The thigh side of a prosthetic knee turns on this part, through 135 degrees. From the knee axis, Y back and Z up:

- A 12 mm shaft runs through it and must turn with it. A flat on the shaft, from x = 10.8 to 17.8, faces back at y = 5.4. Thrust washers, 16 mm bore, 22 outside and 1 thick, lie against it at x = ±20.5; the shin's bearings start at ±22.
- The damper's eye, 12 mm wide and 7 in radius, hangs on an 8 mm ground pin, 36 long, 27 mm from the axis, 36 degrees above the rear. It pushes with up to 9 kN.
- The thigh's pyramid has a 20 mm stem, 31 long, pressed in from above, with a 13 mm cross hole that the shaft passes freely. Its shoulder rests at z = 21, and it has a flat facing back at y = 16.3.
- A fixed stop pin at y = -25, z = -3 carries a 14 mm elastomer bumper, 18 long, between two 13 mm steel rings, 8 long. Both ends of travel stop here; extension takes 385 N m in a stumble.

Keep within 30 mm of the axis below the deck, or 38 mm round the damper's pin. Yearly need: 500.

All the interfaces are set out from one axis, so a single block of 7075-T6, milled from five sides, keeps them true to each other.

The stop is a curved track, 15.5 mm wide, that runs round the fixed pin; its two ends set the 135 degrees. The bumper touches first, then the track lands on the steel rings.

The damper's eye works in a 12.4 mm slot. That leaves 12.3 mm of seat on each side, of which the pin fills 11.8, so 9 kN presses with 48 MPa. The slot is cut deeper where the rod passes.

Hubs of 22 mm back the thrust washers, and short 15.9 mm pilots centre them. A step at the rear of the deck lies 0.1 mm behind the pyramid's flat. It stands only 0.4 mm high there, on 1.4 mm at each side of the slot, and the stem grips long before the flat reaches it. So it shows the pyramid's direction but can't set it: a fixture must hold the flat parallel to the shaft's bore while the stem is pressed in. An M4 set screw from behind bears on the shaft, so the two turn together.

The part in build123d (millimetres):

```python
"""Light knee head."""

import math
from collections import namedtuple
from build123d import *

DOWN = (0, 0, -1)
OUT = (1, 0, 0)
IN = (-1, 0, 0)
BACK = (0, 1, 0)
FRONT = (0, -1, 0)
EDGE = 0.5  # how far the set screw's thread runs into the shaft's bore
RUN = 0.03  # play of a pin in its bush, off the pin
TIGHT = 0.03
COARSE = {3: 0.5, 4: 0.7, 5: 0.8, 6: 1, 8: 1.25}
FINE = 1
POINT = 0.3  # length of a drill's point, in diameters
LEAD_L, LEAD_SLOPE = 1.5, 1 / 3  # lead-in of 18 degrees for the pyramid's stem
Bore = namedtuple("Bore", "at along d depth kind through sink pitch", defaults=("drill", False, 0, None))


def polar(r, angle):
    return r * math.cos(math.radians(angle)), r * math.sin(math.radians(angle))


def facing(at, way):
    """A place whose Z points along way."""
    return Plane(origin=at, z_dir=way).location


def outline(corners, plane=Plane.XY):
    """A sketch through corners (u, v); (u, v, r) is rounded by r, and (u, v, 0, r) is reached by an arc of radius r."""
    with BuildSketch(mode=Mode.PRIVATE) as sketch:
        with BuildLine():
            for a, b in zip((corners[-1], *corners), corners):
                RadiusArc(a[:2], b[:2], b[3]) if len(b) == 4 else Line(a[:2], b[:2])
        make_face()
        for u, v, radius in (c for c in corners if len(c) == 3):
            fillet(sketch.vertices().sort_by_distance((u, v, 0))[0], radius)
    return plane * sketch.sketch


def side_view(corners):
    """A sketch through (y, z)."""
    return outline(corners, Plane.YZ)


def across(sketch, x0, x1, mode=Mode.ADD):
    """Extrudes a side view from x0 to x1."""
    extrude(Pos(x0, 0, 0) * sketch, abs(x1 - x0), dir=OUT if x1 > x0 else IN, mode=mode)


def backward(corners, y0, y1, mode=Mode.ADD):
    """Extrudes a front view (x, z) from y0 to y1."""
    extrude(Pos(0, y0, 0) * outline(corners, Plane.XZ), y1 - y0, dir=BACK, mode=mode)


def oblong(u0, u1, v0, v1, radius=0):
    return [(u, v, radius)[:3 if radius else 2] for u, v in ((u0, v0), (u1, v0), (u1, v1), (u0, v1))]


def pitch_of(bore):
    return bore.pitch or COARSE.get(bore.d, FINE)


def pilot_of(bore):
    """Diameter and depth of the hole that is drilled before tap or reamer."""
    if bore.kind == "tap":
        return round(bore.d - pitch_of(bore) + 0.01, 1), bore.depth + (0 if bore.through else 2 * pitch_of(bore))
    if bore.kind == "ream":
        return round(bore.d - (0.2 if bore.d <= 13 else 0.5), 1), bore.depth + (0 if bore.through else 0.6)
    return bore.d, bore.depth


def flat_floored(bore):
    return bore.kind == "flat" or bore.d >= 9.9 and not bore.through


def cut_bores(bores):
    """Cuts holes into the part that is being built."""
    for b in bores:
        d, depth = pilot_of(b)
        mouth = [(0, 0), (b.sink / 2, 0), (b.d / 2, (b.sink - b.d) / 2)] if b.sink else [(0, 0), (b.d / 2, 0)]
        if b.kind == "lead":
            mouth = [(0, 0), (b.d / 2 + b.depth * LEAD_SLOPE, 0)]
        pilot = [(d / 2, b.depth), (d / 2, depth)] if depth > b.depth else []
        tip = depth + (0 if b.through or flat_floored(b) else POINT * d)
        shape = Face(Wire.make_polygon([(r, 0, z) for r, z in mouth + [(b.d / 2, b.depth)] + pilot + [(0, tip)]]))
        add(facing(b.at, b.along) * Solid.revolve(shape, 360, Axis.Z), mode=Mode.SUBTRACT)


PIN_D = 8
PIVOT_D = PIN_D - RUN  # a ground pin that runs in the bushes
PIN_SEAT_D = PIVOT_D - TIGHT
DECK_Z, SHAFT_D = 21, 12  # the knee's top, from its axis, and its shaft
STEM_D = 20
STEM_L = 31
DOME_FLAT = 16.3  # the flat at the back of the pyramid's rim: it clears the damper's eye, and lies just before a low step of the head
FLEXION = {"B": 135, "C": 125, "D": 125}
CRANK = polar(27, 36)
STOP = (-25, -3)  # stop pin
BUMPER_D = 14
WASHER_SEAT_D = 15.9
WASHER_SEAT_L = 0.7
HEAD_X, HUB_X, HUB_D, HEAD_R, FORK_X, FORK_FLOOR, EYE_FLOOR, FORK_STEP = 18.5, 20.5, 22, 28, 6.2, 13, 14.4, 8
HUB_END = HUB_X + WASHER_SEAT_L
HEAD_BORES = [Bore((HUB_END, 0, 0), IN, SHAFT_D, 2 * HUB_END, "ream", True), Bore((HEAD_X, *CRANK), IN, PIN_SEAT_D, 2 * HEAD_X, "ream", True),
              Bore((0, 0, DECK_Z), DOWN, STEM_D, STEM_L + 0.2, "ream"), Bore((0, 0, DECK_Z), DOWN, STEM_D, LEAD_L, "lead")]
TRACK_W, CRANK_LUG_R, DECK_STEP = 15.5, 7.5, DOME_FLAT + 0.1
SHAFT_SCREW_X, SHAFT_SCREW_SUNK = 14.3, 14  # a set screw from behind, on the shaft's flat
SHAFT_SCREW_BORES = [Bore((SHAFT_SCREW_X, HEAD_R, 0), FRONT, 4.2, SHAFT_SCREW_SUNK),
                     Bore((SHAFT_SCREW_X, HEAD_R - SHAFT_SCREW_SUNK, 0), FRONT, 4, HEAD_R - SHAFT_SCREW_SUNK - SHAFT_D / 2 + EDGE, "tap", True)]
flexion = FLEXION["B"]

radius, start = math.hypot(*STOP), math.degrees(math.atan2(STOP[1], STOP[0]))
slack = math.degrees((TRACK_W - BUMPER_D) / 2 / radius)
with BuildPart() as head:
    with BuildSketch(Plane.YZ) as side:
        Circle(HEAD_R)
        add(outline(oblong(-40, 40, DECK_Z, 40)), mode=Mode.SUBTRACT)
        with Locations(CRANK):
            Circle(CRANK_LUG_R)
        fillet(side.vertices().filter_by(lambda v: abs(math.dist((v.X, v.Y), CRANK) - CRANK_LUG_R) < 0.01 and abs(v.Y - CRANK[1]) > 1), 5)
        add(outline(oblong(-40, DECK_STEP, DECK_Z, 40)), mode=Mode.SUBTRACT)
        with BuildLine(mode=Mode.PRIVATE) as track:
            CenterArc((0, 0), radius, start + slack, flexion - 2 * slack)
        SlotArc(track.wire(), TRACK_W, mode=Mode.SUBTRACT)
        fillet(side.vertices().filter_by(lambda v: abs(math.hypot(v.X, v.Y) - HEAD_R) < 0.01 and (v.Y < -5 or v.X < 0 and v.Y < 10)), 1.5)
    extrude(amount=HEAD_X, both=True)
    Cylinder(HUB_D / 2, 2 * HUB_X, rotation=(0, 90, 0))
    Cylinder(WASHER_SEAT_D / 2, 2 * HUB_END, rotation=(0, 90, 0))
    across(side_view([(EYE_FLOOR, 30), (40, 30), (40, -30), (-20, -30), (-20, -EYE_FLOOR), (EYE_FLOOR, -EYE_FLOOR)]), -FORK_X, FORK_X, Mode.SUBTRACT)
    backward(oblong(-FORK_X, FORK_X, -30, FORK_STEP, 5.7), FORK_FLOOR, HEAD_R, Mode.SUBTRACT)  # deeper where the rod passes
    cut_bores(HEAD_BORES + SHAFT_SCREW_BORES)

result = head.part
```
